On a motor tiller's left handle, a hand lever pulls the clutch cable. Design the bracket that carries the lever and the end of the cable's sheath. Datum: the handle tube's axis at the grip's inner end; x toward the grip, y up, in mm.
- Tube: steel, 22 in diameter; the bracket is joined to it for good.
- Lever: 11.2 thick, pivoting at (-46, -25) on a shoulder screw of 8 diameter with a 16 long shoulder.
- Cable: an M6 adjuster with a lock nut, along x, at (-88, -57). A ready-made cable with a 2 mm wire and fixed end pieces must go in sideways.
- A switch clamped on the tube takes the room from x = -25 onward.
- Load: 175 N in the cable.
- Rain and mud; 4,000 a year.

The lever wants support on both sides and the sheath wants a wall across the cable, so a small channel does everything. I bend it from 2 mm DC01. The gap is 11.8 mm, giving the lever 0.3 mm on each side. Outside it measures 15.8 mm, so the 16 mm shoulder can be tightened without pinching.

The upper edges of both sides stand 9.3 mm below the tube's axis, where they touch its curve, and are welded along about 31 mm. The sheath pushes the cross wall with 175 N some 48 mm lower, and the lever's pivot pushes back with as much 16 mm below the edges. That leaves 175 N x 32 mm = 5.6 Nm there, a small load for two welds.

The cross wall is tapped M6. In 2 mm that is only two turns, so the lock nut has to secure the adjuster. A 2.5 mm slit from the hole to the lower edge lets the wire in from the side. The bracket ends at x = -28, 3 mm short of the switch. It is laser-cut, bent, welded and powder-coated.

The part in FreeCAD (millimetres):

```python
"""Clutch bracket."""

import math

import FreeCAD as App
import Part
from FreeCAD import Vector

wire_slit = 2.5
clutch_at = (-46, -25)
clutch_eye = (-50, -57)
clutch_stop = -88
clutch_w = 11.8
clutch_t = 2


def rounded(corners, height):
    """A prism on a polygon with round corners; a corner may give its own radius as a third number."""
    points = [Vector(c[0], c[1], -height) for c in corners]
    wire = Part.makePolygon(points + points[:1])
    body = Part.Face(wire).extrude(Vector(0, 0, 2 * height))
    for c in corners:
        if len(c) > 2:
            corner = [
                e for e in body.Edges
                if all(math.hypot(v.X - c[0], v.Y - c[1]) < 1e-4 for v in e.Vertexes)
            ]
            body = body.makeFillet(c[2], corner)
    return body


def round_box(x, width, radius):
    """A box from x to the YZ plane, its two edges along Y at x rounded."""
    box = Part.makeBox(-x, 200, width, Vector(x, -100, -width / 2))
    edges = [
        e for e in box.Edges
        if e.BoundBox.XMax < x + 0.01 and e.BoundBox.YLength > 100
    ]
    return box.makeFillet(radius, edges)


def folded(t, radius):
    """The bent sheet, a channel open towards +x."""
    outside = round_box(clutch_stop, clutch_w + 2 * t, radius + t)
    inside = round_box(clutch_stop + t, clutch_w, radius)
    return outside.cut(inside)


def clutch_bracket_blank():
    t = clutch_t
    outline = rounded([(clutch_stop - 1, -68), (clutch_stop + 8, -68), (-36, -74, 4), (-28, -40, 10), (-30, -9.3, 2), (-64, -9.3, 2), (clutch_stop + 8, -38, 2), (clutch_stop - 1, -38)], 20)
    clutch_hole = Part.makeCylinder(8.2 / 2, 40, Vector(*clutch_at, -20))
    slit = Part.makeBox(
        t + 2, clutch_eye[1] + 80, wire_slit,
        Vector(clutch_stop - 1, -80, -wire_slit / 2),
    )
    return (
        folded(t, t)
        .common(outline)
        .cut(clutch_hole)
        .cut(slit)  # lets the wire in
    )


eye_hole = Part.makeCylinder(
    6 / 2, 20, Vector(clutch_stop - 10, clutch_eye[1], 0), Vector(1, 0, 0)
)

result = clutch_bracket_blank().cut(eye_hole).removeSplitter()
Part.show(result)
```
